This cover closes the underside of a drone's nose and carries its camera. Datum: midway between the two frame screws, on the frame's flat underside. In use the nose points 10.5° down.

- Frame: M4 threads 82 mm to each side. The frame ends 20 mm ahead of the datum. Its front edge reaches 109 mm to each side; from there it widens evenly to 152 mm, 25 mm behind the datum.
- The upper covers end 8 mm above the datum; from 4 mm ahead of it backward their edge rises to clear the arms. The opening they leave has corners at 28 mm behind, ±150; 2 ahead, ±168; 47 ahead, ±137; 68 ahead, ±58.
- The camera's arm is screwed on from below, on a face 10 mm under the datum, by 2.9 mm tapping screws 44 mm ahead, ±12. They reach in 9.5 mm.
- The camera's lead passes 33 mm ahead and 38 left.
- Camera and arm weigh under 0.1 kg; bumps reach 3 g.
- Water must not collect.
- 15,000 a year.

With 3 N from the camera at most, this is a cover first and a bracket second. PC-ABS moulds into a tough shell 2.2 mm thick.

The pan follows the opening's outline with 12 mm corners, and its sides lean in 14 degrees toward the floor. Ahead of the frame, and beside its narrow front, the rim rises to within 0.5 mm of the upper covers. At the back, where the frame passes over it, that rim would collide, so from 6 mm ahead of the datum backward it steps down to 0.3 mm below the frame. Between this step and the frame's widest place, 25 mm behind the datum, each side has no cover to meet and stays open above the rim; rain that enters there runs to the drain. The tool's parting has the same step.

Two hollow bosses, 9 mm across, reach from floor to frame. The M4 screws clamp on them and do not bend the floor. Two more bosses, 7 mm across and 9 mm tall, give the camera's screws enough thread. Inside corners have a 1.1 mm radius.

Water runs forward in use, so the 4 mm drain is near the front edge, 57 mm ahead of the datum. An 8 mm hole passes the lead.

The model, in CadQuery:

```python
"""Nose pan. The brief's datum is at (-424, 0, -74); the nose points to -x, left is -y and z is up."""

import cadquery as cq

DRAFT = 1
COVER_WALL = 2.2
WALL_BLEND = 1.1
COWL_SEAM = -66
FRONT_TRAY = (-74, 6)  # floor and rim
CHIN_SCREWS = [(-424, -82), (-424, 82)]
CHIN_LEAD = (-457, -38)
DRAIN_D = 4
CHIN_DRAIN = (-481, 40)
CHIN_PLAN, CHIN_FLOOR = [(-396, -150), (-426, -168), (-471, -137), (-492, -58)], -84
CAMERA_SCREWS = [(-468, -12), (-468, 12)]


def both_sides(points):
    """The left half of an outline or pattern, followed by its mirror image."""
    return [*points, *((x, -y) for x, y in reversed(points))]


def level(z):
    return cq.Workplane("XY", origin=(0, 0, z))


def pan_body(wall=0):
    rim = COWL_SEAM - 0.5
    outline = cq.Wire.makePolygon([(x, y, rim) for x, y in both_sides(CHIN_PLAN)], close=True)
    outline = outline.fillet2D(12, outline.Vertices())
    if wall:
        outline = outline.offset2D(-wall)[0]
    return level(rim).add(outline).toPending().extrude(CHIN_FLOOR + wall - rim, taper=14)


def pan_relief():
    """The rim steps down where the frame passes over it."""
    edge, seat = CHIN_PLAN[1][0] - 4, FRONT_TRAY[0]
    return (
        cq.Workplane("XZ")
        .polyline([(edge, COWL_SEAM), (edge + 4, seat - 0.3), (edge + 100, seat - 0.3), (edge + 100, COWL_SEAM)])
        .close()
        .extrude(200, both=True)
    )


floor, seat = CHIN_FLOOR, FRONT_TRAY[0]
inner_floor = floor + COVER_WALL

part = pan_body().cut(pan_body(COVER_WALL)).cut(pan_relief())

part = part.union(level(floor + 1).pushPoints(CHIN_SCREWS).circle(9 / 2).extrude(seat - floor - 1, taper=DRAFT))
part = part.cut(level(seat).pushPoints(CHIN_SCREWS).circle(4.8 / 2).extrude(floor - seat, taper=0.6))

part = part.union(level(floor + 1).pushPoints(CAMERA_SCREWS).circle(7 / 2).extrude(8, taper=DRAFT))
part = part.cut(level(floor).pushPoints(CAMERA_SCREWS).circle(2.3 / 2).extrude(9))

# the hollow creases around the inner floor and the feet of the bosses
part = part.edges(
    cq.selectors.BoxSelector((-500, -200, inner_floor - 0.1), (-390, 200, inner_floor + 0.1), boundingbox=True)
).fillet(WALL_BLEND)

part = part.cut(level(floor).pushPoints([CHIN_LEAD]).circle(8 / 2).extrude(COVER_WALL))  # sensor lead
part = part.cut(level(floor).pushPoints([CHIN_DRAIN]).circle(DRAIN_D / 2).extrude(COVER_WALL))

result = part
```
